Design the upper bearing of a robot's slewing column, a steel tube 88.9 mm across that passes upright through the body's deck. From the underside of the deck, which is 3 mm thick, the bearing hangs concentric with a 136 mm hole, on four M8 bolts at ±72 mm both ways from the column's axis. The boom's overhang presses the column sideways with 1.9 kN in any direction while it turns through ±200° at 15°/s; the column's weight is carried elsewhere. The place is hosed down daily with dirty water at 1 to 55 °C, nobody will grease it, and the yearly need is 20.

A ball bearing here would need seals against direct spray. The turning is slow and the load light, so a plain plastic bearing does the job: 1900 N / (88.9 × 73 mm) = 0.3 MPa. HDPE runs on steel without grease and takes up almost no water, so the bore does not swell shut. It is turned from hollow bar, because at 20 a year the waste round the neck costs less than a mould.

The bore is 90 mm, 1.1 mm over the column. Across the 54 °C range a bore of this size in HDPE can change by nearly 0.9 mm, so a close fit would seize. The price is some play at the boom's tip.

A flange 228 mm across and 20 mm thick lies under the deck and takes the four bolts in 9 mm holes. Above it a 135 mm neck passes the deck's hole and stands 52 mm clear of the deck, which lengthens the bearing to 75 mm. Both mouths of the bore are chamfered so the column can be lowered in.

CAD program (CadQuery, mm):

```python
"""Collar."""

import cadquery as cq

CLEAR = {3: 3.4, 4: 4.5, 5: 5.5, 6: 6.6, 8: 9, 10: 11, 16: 17.5}
DECK = 667
COLLAR_D, COLLAR_TOP, COLLAR_FLANGE, COLLAR_BOLTS = 135, 722, 20, [(x, y) for x in (-72, 72) for y in (-72, 72)]
COLLAR_PROFILE = [
    (46, DECK - COLLAR_FLANGE),
    (114, DECK - COLLAR_FLANGE),
    (114, DECK),
    (COLLAR_D / 2, DECK),
    (COLLAR_D / 2, COLLAR_TOP - 2),
    (COLLAR_D / 2 - 2, COLLAR_TOP),
    (46, COLLAR_TOP),
    (45, COLLAR_TOP - 1),
    (45, DECK - COLLAR_FLANGE + 1),
]


def make_collar():
    """The column's upper plain bearing. Z runs up the column's axis from the ground, and the deck's underside lies at z = DECK."""
    return (
        cq.Workplane("XZ")
        .polyline(COLLAR_PROFILE)
        .close()
        .revolve(360, (0, 0, 0), (0, 1, 0))
        .copyWorkplane(cq.Workplane("XY", origin=(0, 0, DECK)))
        .pushPoints(COLLAR_BOLTS)
        .hole(CLEAR[8], COLLAR_FLANGE + 1)
    )


result = make_collar()
```
